The last stage of a robot's wheel drive needs a stationary housing that carries the wheel shaft's bearings and closes the gear case. Taking the gear case's end face as zero and counting toward the wheel, the case is 100 mm across with an 80 mm spigot standing 1.8 mm proud and six M4 screws on a 90 mm circle, an 8 mm suspension plate with a 54.3 mm hole lies against the housing at 8 mm, two 42 x 12 mm ball bearings start at 2 and 28 mm, a 42 x 7 mm shaft seal ends at 48 mm, and the turning wheel hub begins at 49 mm. A jolt puts 900 N on the wheel at 73 mm, water and grit reach the wheel side, and 200 housings are needed a year.

Everything here is round about one axis, so the housing is turned from an aluminium 6061 billet and anodised against the wet.

An 8 mm flange, 100 mm across, is clamped between gear case and suspension plate by the six screws, through 4.5 mm holes. A recess 80 mm wide and 2 mm deep centres it on the case's spigot. Flange sealant between the two faces keeps water out of the gears. A 54 mm nose centres it in the plate and ends at 48 mm, 1 mm short of the turning hub.

Both bearings press into 41.98 mm seats, one from each end, against a 37 mm shoulder between them. The outer seat runs on to the mouth, so the seal shares its bore.

With bearing centres 26 mm apart, the outer one takes 900 x 65 / 26 = 2250 N. The 6 mm wall of the nose sees only about 6 MPa in bending. It is that thick because the bearing and the plate's hole fix both diameters.

CAD program (FreeCAD, mm):

```python
"""Bearing housing. Its axis is z, which grows toward the wheel; the gear case's end face lies at z = 142."""

import math
import FreeCAD as App
import Part
from FreeCAD import Vector

TRACK = 430


def sin(degrees):
    return math.sin(math.radians(degrees))


def cos(degrees):
    return math.cos(math.radians(degrees))


def profile(*points):
    """Half of a turned piece in the XZ plane: (diameter, z), or (diameter, z, chamfer)."""
    corners = [Vector(p[0] / 2, 0, p[1]) for p in points]
    outline = []
    for k, (corner, point) in enumerate(zip(corners, points)):
        beside = (corners[k - 1], corners[(k + 1) % len(corners)])
        outline += [corner + (other - corner).normalize() * point[2] for other in beside] if len(point) > 2 else [corner]
    return Part.Face(Part.makePolygon(outline + [outline[0]]))


def polar(radius, degrees):
    return (radius * cos(degrees), radius * sin(degrees))


UP = Vector(0, 0, 1)

HUB_BACK = -24
SEAT_GRIP = 0.02
ARM_PLATE_X = 150
DRIVE_D, NOSE_D, SPIGOT_D = 100, 54, 80
GEAR_Z, FLANGE_Z, NOSE_Z = (110, 142), ARM_PLATE_X, TRACK / 2 + HUB_BACK - 1
WHEEL_BEARINGS = (144, 170)
GEAR_SCREWS = [polar(45, 30 + 60 * k) for k in range(6)]
BEARING_HOUSING_HOLES = [Part.makeCylinder(4.5 / 2, FLANGE_Z - GEAR_Z[1], Vector(x, y, GEAR_Z[1]), UP) for x, y in GEAR_SCREWS]

face, (inner, outer), seat = GEAR_Z[1], WHEEL_BEARINGS, 42 - SEAT_GRIP
housing = profile((SPIGOT_D, face, 0.4), (DRIVE_D, face, 0.5), (DRIVE_D, FLANGE_Z, 0.5), (NOSE_D, FLANGE_Z), (NOSE_D, NOSE_Z, 1), (seat, NOSE_Z, 0.6), (seat, outer), (37, outer),
                  (37, inner + 12), (seat, inner + 12), (seat, face + 2, 0.5), (SPIGOT_D, face + 2)).revolve(Vector(0, 0, 0), UP, 360)
housing = housing.cut(BEARING_HOUSING_HOLES)

result = housing
Part.show(result)
```
